People beside a warehouse robot should see from the front and from both sides that it is running. A green light strip wraps its nose; this part covers the LEDs and spreads their light.

- Opening in the painted ABS cover: 8 mm high, through a 2.5 mm wall, its middle 104.5 mm above the floor
- Wall's outer face there, in plan from the robot's centre: an arc of R648.9 about a point 268 behind, running into corners of R103.9 about points 254.8 ahead and 154 to each side
- The opening runs across the nose and on round each corner, to 75° from straight ahead. Its ends are as a 50 mm disc cutter leaves them, 6 mm deep
- An LED strip 1.6 mm thick is fixed along the back
- It goes in from the front, and must sit without rattling
- Indoor use, wiped clean; 300 a year

The strip is curved in plan but flat in height, so it can be laser-cut in one piece from flat acrylic sheet, 7.8 mm thick. That needs no mould and no bending. But sheet is not stocked at 7.8 mm, and 8 mm extruded sheet may measure anything from 7.6 to 8.4 mm, which the 8 mm opening may not take. So 10 mm sheet is milled down to 7.8 mm before it is cut. The acrylic must be an opal grade, which scatters the light as it passes; in a clear one, behind the glossy edge that a laser leaves, each LED would show as a dot. The cut edge forms the visible face. After cutting, the piece is annealed at 80 °C, lying flat, as a laser-cut edge otherwise crazes under glue and cleaners.

It is glued in, with 0.1 mm for the glue above, below and at the ends. The outer face follows the cover's curve and stands 1 mm proud.

The band is 6.9 mm from front to back, so it reaches 3.4 mm behind the wall. That depth keeps the LEDs away from the visible face, and gives their strip a continuous back to lie on.

Both ends run out in the arc of the disc cutter, so they match the opening without any filing. They stop short of 90° round the corners, so the piece widens towards its ends and slides on from the front.

CAD program (FreeCAD, mm):

```python
"""Front diffuser. In plan the origin is the robot's centre, and the nose points to -x; the underside lies on z = 0, which is 100.6 above the floor."""

import math
import FreeCAD as App
import Part
from FreeCAD import Vector

HALF_L, HALF_W, END_R, CORNER_R = 382, 259, 650, 105
ARC_X = END_R - HALF_L  # each end is an arc about a point this far beyond the middle
HEM = 41
COVER_DRAFT = 1
LIGHT_H, LIGHT_PROUD, FRONT_LIGHT_Z = 8, 1, 104.5
FRONT_LIGHT_END = 67  # degrees round the corner at which the slot's cutter stops
LIGHT_DEPTH = 6
LIGHT_CUTTER = 50
GLUE = 0.1
UP = Vector(0, 0, 1)


def tan(degrees):
    return math.tan(math.radians(degrees))


def polar(radius, degrees, about=(0, 0)):
    return about[0] + radius * math.cos(math.radians(degrees)), about[1] + radius * math.sin(math.radians(degrees))


CORNER_Y = HALF_W - CORNER_R
CORNER_X = math.sqrt((END_R - CORNER_R) ** 2 - CORNER_Y**2) - ARC_X
CORNER_START = math.degrees(math.asin(CORNER_Y / (END_R - CORNER_R)))  # where the end arc runs into the corner


def lean(z):
    """How far the covers' wall has leaned in at that height."""
    return (z - HEM) * tan(COVER_DRAFT)


def arc(points, side=1):
    """An arc through three points, turned to the nose and to that side of it."""
    return Part.Arc(*[Vector(-x, side * y, 0) for x, y in points]).toShape()


def diffuser_outline():
    corner = (CORNER_X, CORNER_Y)
    out = LIGHT_CUTTER / 2 - LIGHT_DEPTH - lean(FRONT_LIGHT_Z)
    cutter_r = LIGHT_CUTTER / 2 - GLUE
    path_r = CORNER_R + out
    outer_inset = lean(FRONT_LIGHT_Z) - LIGHT_PROUD
    inner_inset = cutter_r - out
    outer_r = CORNER_R - outer_inset

    # The cutter's round end runs from the inner wall to the outer one
    end = polar(path_r, FRONT_LIGHT_END, corner)
    start = FRONT_LIGHT_END + 180
    sweep = math.degrees(math.acos((path_r**2 + cutter_r**2 - outer_r**2) / (2 * path_r * cutter_r)))
    cap = [polar(cutter_r, start - a, end) for a in (0, sweep / 2, sweep)]

    edges = []
    for inset, wall_end in ((outer_inset, cap[2]), (inner_inset, cap[0])):
        join = polar(CORNER_R - inset, CORNER_START, corner)
        middle = polar(CORNER_R - inset, 45, corner)
        edges.append(arc([(join[0], -join[1]), (HALF_L - inset, 0), join]))
        for side in (-1, 1):
            edges.append(arc([join, middle, wall_end], side))
    for side in (-1, 1):
        edges.append(arc(cap, side))
    return Part.Face(Part.Wire(Part.sortEdges(edges)[0]))


diffuser = diffuser_outline().extrude(UP * (LIGHT_H - 2 * GLUE))

result = diffuser
Part.show(result)
```
